A 2,300 mm aluminium column carries a linear rail on each of two opposite sides, and a bearing plate at each end of each side. All the screws on one side need threads inside the column's slot. Design what provides them.

The slot is 8.2 mm wide between lips 4.5 mm thick. Behind the lips it is 20 mm wide and 7.7 mm deep, and it is open at both column ends.

Measured from the column's middle, along the slot's centreline:
- rail: 36 M5 screws at 60 mm pitch, from -1,050 to +1,050;
- end plates: M6 screws at 1,095, 1,117 and 1,139 mm, toward both ends.

The M5 screws reach 6.5 mm past the lips and the M6 screws 7 mm. Each guide block pushes its rail sideways with up to 540 N. Quantity: 24 a year.

Forty-two threads on one line suggest one long bar instead of loose nuts: it slides in from the column's end once, and every thread is then in place.

I take bright flat bar, 12.7 x 6.35 mm, in S235 steel, sawn to the column's 2,300 mm and drilled and tapped in a jig. The width bears on each lip by (12.7 - 8.2) / 2 = 2.25 mm. Its length keeps it from turning with the screws.

The 6.35 mm thickness gives the M5 screws 1.27 diameters of thread and the M6 screws 1.06. All holes go right through, so the screws can run out behind and no chips stay in a blind hole.

The bar has 3.65 mm of play to each side in the slot. That does no harm, because the screws centre it and the rail is aligned from outside.

The model, in CadQuery:

```python
"""Nut bar. Lies in a side slot of the column and takes the screws of one rail and two cheeks"""

import cadquery as cq

SIDES = (-1, 1)
P = 45
END_CAP = 4
HEIGHT = 2616
POST_FOOT = 20
POST_TOP = HEIGHT - END_CAP
BASE_Z, ROOF_Z = POST_FOOT + P / 2, POST_TOP - P / 2
BASE_TOP, ROOF_UNDER = BASE_Z + P / 2, ROOF_Z - P / 2
CHEEK_SCREWS = (112, 134, 156)
COLUMN_L = 2300
COLUMN_Z = (BASE_TOP + ROOF_UNDER) / 2
RAIL_L = 2160
RAIL_PITCH = 60
RAIL_HOLES = [(k + 0.5) * RAIL_PITCH - RAIL_L / 2 for k in range(RAIL_L // RAIL_PITCH)]
NUT_BAR_W, NUT_BAR_T = 12.7, 6.35

bar = (
    cq.Workplane("XY")
    .box(COLUMN_L, NUT_BAR_W, NUT_BAR_T)
    .faces(">Z")
    .workplane(origin=(0, 0, 0))
    .pushPoints([(x, 0) for x in RAIL_HOLES])
    .hole(5)
    .pushPoints([(end * (COLUMN_Z - BASE_TOP - y), 0) for end in SIDES for y in CHEEK_SCREWS])
    .hole(6)
)

result = bar
```
